This servo layer, 20,000 a year, holds motor, gears, board and lead between a cap at z 4 and a cover at z 25.2 mm, 40.6×20.2 about the origin, under four M2 screws on 35.5×15.4. At y 0 stand a 13×4 bearing over a 12.9 potentiometer (x −11, bearing from z 16.5), a 17 mm motor (x 9.25, face z 19.4) and 2 mm pins at x 0.25 and 9.85; their gears, 15.6 and 16.2 across, start at z 21.85 and 22.75, the second a 7.5 mm bell resting at z 26 above the motor's pinion, and the output wheel, 16.1 across, at z 23.9, with a 6.2 mm shank and a stop lug 2.5 wide and 2.5 high below it. A stall puts 2.94 N m on a lug 4.8 off the output axis, 280 N on the first pin and 30 W into the motor; the cover's register is 39.8×17.8, the board 17.9 wide at z 4, the lead's neck 6.4×4 at −x, with a 7.4×4.6 keeper behind the wall. The motor has a 6 mm nose, 1 high, and two M1.6 screws 11 apart across y; the potentiometer's ear takes an M1.6 screw at x −3.39, y 3.55; the cap has two 2.2 mm pegs, 1.5 high, at x 1.7, y ±7.7.

Heat and pin load settle the material. 280 N on a seat 2 mm wide and 2 mm deep is 70 MPa, too much for warm plastic, and the motor needs a metal wall round it. I mill the piece from 6061-T6 bar, with the gear deck and walls in one.

- The motor stands in a 17.1 mm bore, and paste fills the gap.
- A 6.4 mm hood carries the second pin over the motor pinion and fits inside the bell. The first gear's well cuts into its side, so that the pinion can reach the wheel.
- Each well clears its wheel's tips by 0.2 mm.
- The first pin's hole stands partly over the motor bore, which rises to z 19.4. A drill run 0.5 mm past the seat would reach z 19.3 and break into it. So the drill stops at z 19.6, 0.2 mm past the seat, and a bottoming reamer finishes the seat; 0.2 mm of metal stays between them. The second pin's hole is made the same way, with the same tools.
- The bearing's shoulder is relieved inside 11 mm, so it touches only the outer ring. The potentiometer's rim enters the same bore and is centred by it.
- A curved track takes the stop lug, with ends 90° each way that meet its whole flank.
- A lip 0.8 mm high, 0.05 under the register's size, lines up the cover's bores with the pins.

The model, in FreeCAD:

```python
"""Centre case."""

import math
import FreeCAD as App
import Part
from FreeCAD import Vector

LEAD_IN = 0.3
CASE_L, CASE_W, CASE_R = 40.6, 20.2, 1.2
CAP_TOP = 4
SEAM = 25.2
SEAM_GROOVE = 0.3
SCREW_PITCH = (35.5, 15.4)
SCREW_CLEAR = 2.4
# Teeth: module, count, tip diameter
MOTOR_PINION, FIRST_WHEEL = (0.3, 9, 3.5), (0.3, 51, 15.6)
SECOND_WHEEL = (0.3, 53, 16.2)
SECOND_PINION, THIRD_WHEEL = (0.3, 13, 4.75), (0.3, 51, 15.6)
THIRD_PINION, OUTPUT_WHEEL = (0.5, 14, 8.4), (0.5, 31, 16.1)


def pitch_r(teeth):
    module, count, tip_d = teeth
    return module * count / 2


def tip_r(teeth):
    module, count, tip_d = teeth
    return tip_d / 2


OUT_X = -11
CENTRE_X = OUT_X + pitch_r(OUTPUT_WHEEL) + pitch_r(THIRD_PINION)
OUTER_X = CENTRE_X + pitch_r(THIRD_WHEEL) + pitch_r(SECOND_PINION)
MOTOR_X = CENTRE_X + pitch_r(FIRST_WHEEL) + pitch_r(MOTOR_PINION)
PIN_D = 2
LOWER_OUTSIDE, LOWER_WIDTH = 13, 4
LOWER_Z = 16.5
RING_PRESS = 0.006
LOWER_TOP = LOWER_Z + LOWER_WIDTH
RELIEF_D, RELIEF_H = 11, 0.1  # each seat's shoulder bears on the outer ring alone
OUTPUT_WHEEL_Z = 23.9
STOP_W, STOP_H, STOP_R, STOP_PLAY = 2.5, 2.5, 4.8, 0.2  # a lug on shank and wheel, which a stall presses on 5 mm2 of the deck, with 130 MPa
STOP_ANGLE = 90  # each way from neutral
LIP_L, LIP_W, LIP_H, LIP_PLAY, LIP_LEAD = 39.8, 17.8, 0.8, 0.05, 0.15  # the register that the centre case's lip enters
REAM_LEAD = 0.2  # a bottoming reamer's: the first pin's hole ends 0.2 above the motor's bore
PIN_DRILL = 1.9
PIN_LEAD = 0.1
DECK_Z, WELL_Z, TRAY_Z, WHEEL_ROOM, SHANK_HOLE = 19.4, 21.6, 23.7, 0.2, 7.2
PIN_BOSS_D, PIN_BOSS_Z, PIN_SUNK = 3.6, 21.8, 2
HOOD_D, HOOD_TOP, CHAMBER_D, CHAMBER_TOP = 6.4, SEAM + LIP_H, 4.2, 23
MOTOR_SCREW_Z, MOTOR_SCREW_ROOM, MOTOR_SCREW_CLEAR, NOSE_PLAY = 21.2, 3.5, 1.9, 0.02
STOP_FLOOR = OUTPUT_WHEEL_Z - STOP_H - STOP_PLAY
WELLS = [(x, tip_r(wheel) + WHEEL_ROOM, floor) for x, wheel, floor in ((OUT_X, OUTPUT_WHEEL, TRAY_Z), (CENTRE_X, FIRST_WHEEL, WELL_Z), (OUTER_X, SECOND_WHEEL, WELL_Z))]
CASE_END, MOTOR_BORE, BAY_END, BAY_W, BAY_NOSE_W, BAY_R, BAY_TOP = 1.4, 17.1, -0.5, 17.1, 7.2, 3, 15.5
KEEPER_ROOM_L, KEEPER_ROOM_W, RECESS_R = 5, 10.6, 1.5
PEG_X = 1.7
PEG_HOLE = 2.5
PEGS = [(PEG_X, side * SCREW_PITCH[1] / 2) for side in (-1, 1)]
CABLE_Z = 5.8
NOTCH_W = 6.2
NOTCH_H = 2 * (CABLE_Z - CAP_TOP)
FLANGE_H = 4.6
MOTOR_NOSE_D = 6
MOTOR_NOSE_H = 1
MOTOR_SCREW_PITCH = 11
SMALL_D = 1.6
SMALL_TAP_DRILL = 1.25
POT_SCREW_L = 3
POT_DRILLED = 3.6
NOSE_TOP = DECK_Z + MOTOR_NOSE_H + 0.2
EAR_R = 8.4
EAR_ANGLE = 25
EAR = App.Rotation(Vector(0, 0, 1), EAR_ANGLE).multVec(Vector(EAR_R, 0, 0))
BOARD_W = 17.9
BOARD_T = 1
BOARD_PLAY = 0.15
BOARD_Z = CAP_TOP
BOARD_TOP = BOARD_Z + BOARD_T


def tan(degrees):
    return math.tan(math.radians(degrees))


def corners():
    """The four case screws' places."""
    return [(sx * SCREW_PITCH[0] / 2, sy * SCREW_PITCH[1] / 2) for sx in (-1, 1) for sy in (-1, 1)]


def cylinder(x, y, radius, z, top):
    """An upright cylinder between two heights."""
    return Part.makeCylinder(radius, top - z, Vector(x, y, z))


def rounded_prism(points, radius, top):
    """An upright prism from the case's lower face to that height, its upright edges rounded."""
    outline = [Vector(x, y, CAP_TOP) for x, y in points]
    prism = Part.Face(Part.makePolygon(outline + outline[:1])).extrude(Vector(0, 0, top - CAP_TOP))
    return prism.makeFillet(radius, [e for e in prism.Edges if e.BoundBox.ZLength > 0.1])


def rounded_box(x, length, width, radius, top):
    """A rounded prism on a rectangle, centred on that x."""
    a, b = length / 2, width / 2
    return rounded_prism([(x - a, -b), (x + a, -b), (x + a, b), (x - a, b)], radius, top)


def chamfer_top(solid, z, size):
    return solid.makeChamfer(size, [e for e in solid.Edges if e.CenterOfMass.z > z - 0.01])


def bearing_seat(x, outside, mouth, hole_d, shoulder, end):
    """A bored seat, relieved over the inner ring, and the shaft's hole above it."""
    return [
        cylinder(x, 0, (outside - RING_PRESS) / 2, mouth, shoulder),
        cylinder(x, 0, RELIEF_D / 2, mouth, shoulder + RELIEF_H),
        cylinder(x, 0, hole_d / 2, mouth, end),
    ]


def pin_seat(x, mouth, floor, d):
    """A blind reamed hole for a gear pin, with its lead-in, and a shoulder where the flat drill runs on past the reamer."""
    return [
        Part.makeCone(d / 2, d / 2 + PIN_LEAD, PIN_LEAD, Vector(x, 0, mouth - PIN_LEAD)),
        cylinder(x, 0, d / 2, floor, mouth),
        cylinder(x, 0, PIN_DRILL / 2, floor - REAM_LEAD, mouth),
    ]


def bay(top, width=BAY_W, radius=BAY_R):
    """The room for board and potentiometer, its corners cut off round the case screws."""
    nose, half = CASE_END - CASE_L / 2, width / 2
    side = [(nose, BAY_NOSE_W / 2), (nose + half - BAY_NOSE_W / 2, half), (BAY_END, half)]
    return rounded_prism([(x, -y) for x, y in side] + side[::-1], radius, top)


def stop_track():
    """The stop lug's way in the deck; each end takes the lug's whole flank."""
    half = (STOP_W + STOP_PLAY) / 2
    angle = math.radians(180 - STOP_ANGLE)

    def place(along, across, side):
        x = OUT_X + along * math.cos(angle) + across * math.sin(angle)
        y = along * math.sin(angle) - across * math.cos(angle)
        return Vector(x, side * y, STOP_FLOOR)

    def end(side):
        return [
            place(math.sqrt((SHANK_HOLE / 2) ** 2 - half**2), half, side),
            place(STOP_R, half, side),
            place(STOP_R + half * math.sqrt(0.5), half * math.sqrt(0.5), side),
            place(STOP_R + half, 0, side),
        ]

    a1, a2, a3, a4 = end(1)
    b1, b2, b3, b4 = end(-1)
    outline = [
        Part.LineSegment(a1, a2),
        Part.Arc(a2, a3, a4),
        Part.Arc(a4, Vector(OUT_X - STOP_R - half, 0, STOP_FLOOR), b4),
        Part.Arc(b4, b3, b2),
        Part.LineSegment(b2, b1),
        Part.Arc(b1, Vector(OUT_X + SHANK_HOLE / 2, 0, STOP_FLOOR), a1),
    ]
    face = Part.Face(Part.Wire([edge.toShape() for edge in outline]))
    return face.extrude(Vector(0, 0, TRAY_Z - STOP_FLOOR))


def hood():
    """The hood carries the outer pin over the motor's pinion; the first wheel's well takes a bite of it."""
    bite = cylinder(CENTRE_X, 0, tip_r(FIRST_WHEEL) + WHEEL_ROOM, WELL_Z, HOOD_TOP)
    return cylinder(OUTER_X, 0, HOOD_D / 2, WELL_Z, HOOD_TOP).cut(bite)


def blind_hole(x, y, mouth, d, depth, drill, drilled):
    """A hole upward from that height, which ends in the drill's point."""
    hole = [cylinder(x, y, d / 2, mouth, mouth + depth)]
    if drill < d:
        hole.append(cylinder(x, y, drill / 2, mouth, mouth + drilled))
    hole.append(Part.makeCone(drill / 2, 0, drill / 2 / tan(59), Vector(x, y, mouth + drilled)))
    return hole


def lip():
    """The lip lines up the cover's seats."""
    r = (LIP_W - LIP_PLAY) / 2
    x = (LIP_L - LIP_PLAY) / 2 - r
    outline = [
        Part.LineSegment(Vector(-x, -r, SEAM), Vector(x, -r, SEAM)),
        Part.Arc(Vector(x, -r, SEAM), Vector(x + r, 0, SEAM), Vector(x, r, SEAM)),
        Part.LineSegment(Vector(x, r, SEAM), Vector(-x, r, SEAM)),
        Part.Arc(Vector(-x, r, SEAM), Vector(-x - r, 0, SEAM), Vector(-x, -r, SEAM)),
    ]
    face = Part.Face(Part.Wire([edge.toShape() for edge in outline]))
    return chamfer_top(face.extrude(Vector(0, 0, LIP_H)), SEAM + LIP_H, LIP_LEAD)


def cut_all(shape, tools):
    for tool in tools:
        shape = shape.cut(tool)
    return shape


case = chamfer_top(rounded_box(0, CASE_L, CASE_W, CASE_R, SEAM), SEAM, SEAM_GROOVE)
case = case.fuse(lip()).removeSplitter()
case = cut_all(case, [cylinder(x, y, SCREW_CLEAR / 2, CAP_TOP, SEAM) for x, y in corners()])

# The gear side
case = cut_all(case, [cylinder(x, 0, radius, floor, HOOD_TOP) for x, radius, floor in WELLS])
case = case.cut(stop_track())
case = case.fuse(hood()).removeSplitter()
case = case.fuse(cylinder(CENTRE_X, 0, PIN_BOSS_D / 2, WELL_Z, PIN_BOSS_Z)).removeSplitter()
for x, mouth in ((CENTRE_X, PIN_BOSS_Z), (OUTER_X, HOOD_TOP)):
    case = cut_all(case, pin_seat(x, mouth, mouth - PIN_SUNK, PIN_D))
for y in (-MOTOR_SCREW_PITCH / 2, MOTOR_SCREW_PITCH / 2):
    case = case.cut(cylinder(MOTOR_X, y, MOTOR_SCREW_ROOM / 2, MOTOR_SCREW_Z, WELL_Z))
    case = case.cut(cylinder(MOTOR_X, y, MOTOR_SCREW_CLEAR / 2, DECK_Z, WELL_Z))

# The cap side
for d, top in ((MOTOR_BORE, DECK_Z), (MOTOR_NOSE_D + NOSE_PLAY, NOSE_TOP), (CHAMBER_D, CHAMBER_TOP)):
    case = case.cut(cylinder(MOTOR_X, 0, d / 2, CAP_TOP, top))
for x, d, mouth in ((MOTOR_X, MOTOR_BORE, CAP_TOP), (MOTOR_X, MOTOR_NOSE_D, DECK_Z), (OUT_X, LOWER_OUTSIDE, BAY_TOP)):  # lead-ins
    case = case.cut(Part.makeCone(d / 2 + LEAD_IN, d / 2 - LEAD_IN, 2 * LEAD_IN, Vector(x, 0, mouth)))
case = case.cut(bay(BAY_TOP))
case = case.cut(bay(BOARD_TOP, BOARD_W + 2 * BOARD_PLAY, RECESS_R))
# The room for the strain relief's keeper
case = case.cut(rounded_box(CASE_END + (KEEPER_ROOM_L - CASE_L) / 2, KEEPER_ROOM_L, KEEPER_ROOM_W, RECESS_R, CAP_TOP + FLANGE_H))
case = cut_all(case, bearing_seat(OUT_X, LOWER_OUTSIDE, BAY_TOP, SHANK_HOLE, LOWER_TOP, TRAY_Z))
case = cut_all(case, blind_hole(OUT_X + EAR.x, EAR.y, BAY_TOP, SMALL_D, POT_SCREW_L, SMALL_TAP_DRILL, POT_DRILLED))
for x, y in PEGS:
    case = cut_all(case, blind_hole(x, y, CAP_TOP, SCREW_CLEAR, PEG_HOLE, SCREW_CLEAR, PEG_HOLE))
# the notch for the strain relief's neck
case = case.cut(Part.makeBox(4 * CASE_END, NOTCH_W, NOTCH_H, Vector(-CASE_L / 2 - 2 * CASE_END, -NOTCH_W / 2, CAP_TOP)))

result = case.removeSplitter()
Part.show(result)
```
